A V-shaped fork links a sanding head to its pole; this is the right-hand limb. Datum: middle of the hinge axis; x right, y toward the pole, z up; mm.

- Hinge sleeve: 6061 aluminium, 20 diameter, on the axis from x 145 to 217.
- Stem: 6061 tube, 45 diameter, 243 long. Its front end is centred at y 102, z 12.5; it runs rearward, dipping 18°. Keep its last 58 free.
- A suction hose passes between the limbs.
- Load: 23 N m about the hinge axis.
- On top lie two 24 mm cable connectors, side by side, held by a band round the limb.
- Underneath, two earth terminals and a lead clip need M4 screws. The terminals must not share a screw.
- Outdoors. 30 a year.

Sleeve and stem are weldable aluminium, so the leg is 5052-H32 plate, 45 x 10 mm, laser-cut and bent once. Taken wholly as bending, 23 N m over 683 mm³ beside an M4 hole is 34 MPa, low enough for 5052 softened by welding.

It starts at the middle of the sleeve and runs inward at 42° to the fork's centre line. That leaves the hose its space and meets the stem's flank roughly 90 mm behind its front end, well short of the free part.

The stem dips, so the leg is kinked down by 12° after 164 mm, with a 20 mm inside radius. Seen from the side that is about 16°, close to the stem's 18°. The root is cut parallel to the sleeve and the tip mitred along the stem, so both welds follow straight edges.

The 45 mm width also gives the connectors a seat. Three M4 threads go right through: two for the terminals, 18 mm apart, and one for the clip.

CAD program (FreeCAD, mm):

```python
"""Right leg, on its own axes: origin at mid-thickness in the middle of the root, x along the leg toward the stem, z up.
From the middle of the hinge axis that origin lies at x 181, y 10, z 0; leg_in_fork(1) gives the leg's place there."""

import math
import FreeCAD as App
import Part
from FreeCAD import Vector

LEG_BONDS = (90, 108)
BOND_ASIDE = 12
P_CLIP_OFF = 9
P_CLIP_AT = 63
KNUCKLE_X = 181
KNUCKLE_D = 20
LEG_W, LEG_T, LEG_SPREAD, LEG_KNEE, LEG_BEND, LEG_R = 45, 10, 42, 164, 12, 20
STEM_D = 45
STEM_MOUTH = (102, 12.5)
STEM_DIP = 18
STEM_IN_FORK = App.Placement(Vector(0, *STEM_MOUTH), App.Rotation(Vector(1, 0, 0), -90 - STEM_DIP))
KNEE_AXIS = Vector(LEG_KNEE, 0, -LEG_R - LEG_T / 2)
PAST_KNEE = App.Placement(KNEE_AXIS, App.Rotation(Vector(0, 1, 0), LEG_BEND)) * App.Placement(Vector(0, 0, LEG_R + LEG_T / 2), App.Rotation())


def leg_in_fork(side):
    return App.Placement(Vector(side * KNUCKLE_X, KNUCKLE_D / 2, 0), App.Rotation(Vector(0, 0, 1), 90 + side * LEG_SPREAD))


def leg_tip():
    """The right leg's mitre beyond its knee, tangent to the stem: its distance along the leg at the middle, and its slope."""
    stem = (leg_in_fork(1) * PAST_KNEE).inverse() * STEM_IN_FORK
    z_dir = stem.Rotation.multVec(Vector(0, 0, 1))
    slope = z_dir.x / z_dir.y
    return stem.Base.x - stem.Base.y * slope - STEM_D / 2 * math.hypot(1, slope), slope


def slab(*corners):
    """A plate of the leg's thickness, its middle at z 0."""
    points = [Vector(x, y, -LEG_T / 2) for x, y in corners]
    return Part.Face(Part.makePolygon(points + points[:1])).extrude(Vector(0, 0, LEG_T))


def plain_leg():
    reach, slope = leg_tip()
    root = math.tan(math.radians(LEG_SPREAD))
    straight = slab((-root * LEG_W / 2, -LEG_W / 2), (LEG_KNEE, -LEG_W / 2), (LEG_KNEE, LEG_W / 2), (root * LEG_W / 2, LEG_W / 2))
    section = [Vector(LEG_KNEE, y * LEG_W / 2, z * LEG_T / 2) for y, z in ((-1, -1), (1, -1), (1, 1), (-1, 1))]
    knee = Part.Face(Part.makePolygon(section + section[:1])).revolve(KNEE_AXIS, Vector(0, 1, 0), LEG_BEND)
    tip = slab((0, -LEG_W / 2), (reach - slope * LEG_W / 2, -LEG_W / 2), (reach + slope * LEG_W / 2, LEG_W / 2), (0, LEG_W / 2))
    tip = tip.transformed(PAST_KNEE.toMatrix())
    return straight.fuse(knee).fuse(tip).removeSplitter()


BOND_SCREWS = [Vector(*at, -LEG_T / 2) for at in [(along, BOND_ASIDE) for along in LEG_BONDS] + [(P_CLIP_AT, BOND_ASIDE - P_CLIP_OFF)]]

leg = plain_leg()
for at in BOND_SCREWS:
    leg = leg.cut(Part.makeCylinder(4 / 2, LEG_T, at))

result = leg
Part.show(result)
```
